Closing a centrifuge's lid must work a switch on the circuit board below; this sliding piece passes the movement on. Heights are from the board's top, offsets from the slide's axis, in millimetres.

- Lid side: a 3.4 hole through the body's shoulder, 10.1 out from the axis, with a slit leading inward, 2.6 wide at the bottom and 2.4 at the top. The shoulder's top is at 21.5. The piece must stand 5 above it when free, and go flush.
- Stops: the body's rim, underside at 29, when up; the board when pressed slightly further than 5.
- Board: 1.6 thick, with a 2.8 guide hole on the axis.
- Return spring: 5 outside, 0.4 wire, from the board up to 13.5.
- Switch spring: 3.6 outside, 0.35 wire. Its upper end is at 20.1, 3.5 outward and 6.5 sideways. The piece must hold it during assembly.
- Forces: about 3 N from each spring.

It slides 50,000 times, unlubricated. Yearly need: 20,000.

Dry sliding against ABS and board suits acetal, and at this size all the functions fit in one moulding, parted along its middle. Under the arm the parting line steps out to the peg's axis, or the peg would be trapped.

The nose is 3 mm across and stands 10.1 mm from the stem, joined by a fin 2 mm thick that runs in the slit. The stem's foot, 2.5 mm across, slides in the board's hole. Guided at both places, the piece can't turn.

The stem's top reaches 29 mm and stops under the rim with the nose 5 mm proud. Lower down, the stem steps from 3.6 to 2.5 mm. That shoulder lands on the board after 5.1 mm, so a hard push doesn't reach the switch. A collar 5.6 mm across seats the return spring.

A side arm about 2 mm thick ends in a tapered peg for the switch spring. The peg is 3.14 mm across at the root and 2.5 mm at the tip, in a spring with a 2.9 mm bore. The bore can vary by about 0.1 mm either way, and the end coil bears half a wire below the root, where the taper is down to 3.1 mm. That still grips a wide spring by 0.1 mm, and the tip enters a narrow one easily. A root of 2.94 mm would leave 2.9 mm under the end coil, 0.1 mm too little for a wide spring.

The model, in FreeCAD:

```python
"""Plunger. SHOULDER_Z, RIM_Z, SPRING_Z and BOARD_Z are heights from the bench, 28.5 below the board's top."""

import FreeCAD as App
import Part
from FreeCAD import Vector

WALL = 2.5
SHOULDER_Z = 50
RIM_Z = 60
NOSE_R = 70.6
NOSE_D = 3
STROKE = 5
FIN_T = 2
GUIDE_R, GUIDE_D, SPRING_Z, OVERTRAVEL = 60.5, 2.5, 42, 0.1
SPRING_D = 5
SPRING_WIRE = 0.4
PEG, PEG_L, TAPPET_T = (3.5, -6.5), 2.8, 1.8
TAPPET_D = 3.6
TAPPET_WIRE = 0.35
TAPPET_FITTED = 6
BOARD_Z = 28.5
BOARD_T = 1.6
SWITCH_BELOW = 2.9
LEVER_TOP = 11.21
TAPPET_Z = BOARD_Z + SWITCH_BELOW + LEVER_TOP + TAPPET_FITTED - SPRING_Z


def make_section(x, y, z, width, height):
    """Upright rectangle across y, centred on x and standing on z."""
    x1, x2 = x - width / 2, x + width / 2
    return Part.makePolygon(
        [Vector(x1, y, z), Vector(x2, y, z), Vector(x2, y, z + height), Vector(x1, y, z + height), Vector(x1, y, z)]
    )


def make_plunger():
    """Stands on its stem's axis, with the spring's seat at z = 0 and the nose toward +x."""
    nose, top = NOSE_R - GUIDE_R, SHOULDER_Z + STROKE - SPRING_Z
    (x, y), peg = PEG, TAPPET_D / 2 - TAPPET_WIRE
    length = STROKE + WALL + 1
    plunger = Part.makeCylinder(NOSE_D / 2, length, Vector(nose, 0, top - length))
    plunger = plunger.makeFillet(0.6, [e for e in plunger.Edges if e.BoundBox.ZMin > top - 0.01])

    # Fin, and an arm whose peg carries the tappet spring
    fin = Part.makeBox(nose, FIN_T, top - 0.6 - (TAPPET_Z + 0.1), Vector(0, -FIN_T / 2, TAPPET_Z + 0.1))
    arm = Part.makeLoft(
        [
            make_section(x, 0, TAPPET_Z + 0.1, TAPPET_D + 0.2, TAPPET_T + 0.2),
            make_section(x, y - TAPPET_D / 2, TAPPET_Z, TAPPET_D, TAPPET_T),
        ],
        True,
    )
    # The peg is thicker than the spring's bore, to grip a wide spring too
    spring_peg = Part.makeCone(peg - 0.2, peg + 0.13, PEG_L + 0.1, Vector(x, y, TAPPET_Z - PEG_L))

    # Stem: its top stops under the rim, and its shoulder on the board
    end, shoulder, head = (z - SPRING_Z for z in (BOARD_Z - BOARD_T - 2, BOARD_Z + STROKE + OVERTRAVEL, RIM_Z - WALL))
    guide, arbor, seat, r = GUIDE_D / 2, SPRING_D / 2 - SPRING_WIRE - 0.3, SPRING_D / 2 + 0.3, NOSE_D / 2
    profile = [(0, end), (guide - 0.4, end), (guide, end + 1), (guide, shoulder), (arbor, shoulder), (arbor, 0),
               (seat, 0), (seat, 1.5), (r, 1.5), (r, head), (0, head), (0, end)]
    stem = Part.Face(Part.makePolygon([Vector(px, 0, pz) for px, pz in profile]))
    stem = stem.revolve(Vector(0, 0, 0), Vector(0, 0, 1), 360)
    return plunger.fuse(fin).fuse(arm).fuse(spring_peg).fuse(stem).removeSplitter()


result = make_plunger()
Part.show(result)
```
